- Job: close the front of a hollow cylinder rod and offer the user an M12 male thread with at least 16 mm of usable length.
- Datum: the rod's front face, 29.95 mm across. The rod has a recess of 26.05 mm, 1 deep, then an M24 × 1 female thread to 9 mm.
- It must pass back through a 30 mm bush with the rod.
- Behind it, with the rod pushed hard home, a turning screw end of 8 mm comes to 7 mm from the datum, its 14 mm clip to 8.2 mm, and the 22.6 mm plastic bush behind the clip to 9 mm. None may touch.
- A common open spanner tightens it from the front.
- Load: 1,130 N push and pull on the M12 thread, and a payload of 46 kg, lifted along the rod.
- Stands in dusty indoor air. 1,000 needed each year.

It is round apart from the spanner flats, so it is turned from 303 stainless, which cuts freely and needs no plating against rust. The M24 × 1 end is turned first; a threaded bush then holds it while the stud is cut.

A 26 mm disc, 1 thick, centres in the rod's recess and seats there, so the thread only has to pull. The M12 stud is 22 mm long. Its run-out groove is the weakest section: 9.6 mm across gives 72 mm², or 16 MPa at 1,130 N. The payload of 46 kg weighs 451 N, so lifting it stays within that.

The collar is 25 mm across and 3 thick, smaller than the rod, so it passes the bush. Flats of 22 mm take up 2 mm of it. The threaded end reaches to 8.5 mm, where it would meet the clip, so it has a recess of 16 mm, 2.5 deep. That leaves 1 mm ahead of the screw's end, and 0.5 mm between the threaded end and the plastic bush.

The part in CadQuery (millimetres):

```python
"""Rod tip."""

import cadquery as cq

EDGE = 0.3  # edge break
LEAD_IN = 0.5  # of the fine thread
M12 = 12
RELIEF_W = 1.6  # run-out groove of a fine thread
RELIEF_OUT = 1.4  # below a male thread's diameter
TIP_THREAD = 24
TIP_THREAD_L = 7.5
TIP_SEAT_D = 26
TIP_SEAT_T = 1
TIP_RECESS_D = 16  # room for the screw's nose and circlip
TIP_RECESS = 2.5
COLLAR_D = 25
COLLAR_T = 3
FLATS = 22
FLATS_T = 2
STUD = M12
STUD_L = 22
STUD_CHAMFER = 1.2
STUD_RELIEF_D = 9.6
STUD_RELIEF_W = 2.65

stud_end = -COLLAR_T - STUD_L
end = TIP_SEAT_T + TIP_THREAD_L
relief_d = TIP_THREAD - RELIEF_OUT

# half section: radius, z
profile = [
    (0, stud_end),
    (STUD / 2 - STUD_CHAMFER, stud_end),
    (STUD / 2, stud_end + STUD_CHAMFER),
    (STUD / 2, -COLLAR_T - STUD_RELIEF_W),
    (STUD_RELIEF_D / 2, -COLLAR_T - STUD_RELIEF_W),
    (STUD_RELIEF_D / 2, -COLLAR_T),
    (COLLAR_D / 2 - EDGE, -COLLAR_T),
    (COLLAR_D / 2, -COLLAR_T + EDGE),
    (COLLAR_D / 2, 0),
    (TIP_SEAT_D / 2, 0),
    (TIP_SEAT_D / 2, TIP_SEAT_T),
    (relief_d / 2, TIP_SEAT_T),
    (relief_d / 2, TIP_SEAT_T + RELIEF_W),
    (TIP_THREAD / 2, TIP_SEAT_T + RELIEF_W),
    (TIP_THREAD / 2, end - LEAD_IN),
    (TIP_THREAD / 2 - LEAD_IN, end),
    (TIP_RECESS_D / 2, end),
    (TIP_RECESS_D / 2, end - TIP_RECESS),
    (0, end - TIP_RECESS),
]
tip = cq.Workplane("XZ").polyline(profile).close().revolve(360, (0, 0), (0, 1))

# spanner flats
flats = (
    cq.Workplane("XY")
    .workplane(offset=-COLLAR_T)
    .pushPoints([(0, FLATS / 2 + COLLAR_D / 2), (0, -FLATS / 2 - COLLAR_D / 2)])
    .rect(COLLAR_D, COLLAR_D)
    .extrude(FLATS_T)
)

result = tip.cut(flats)
```
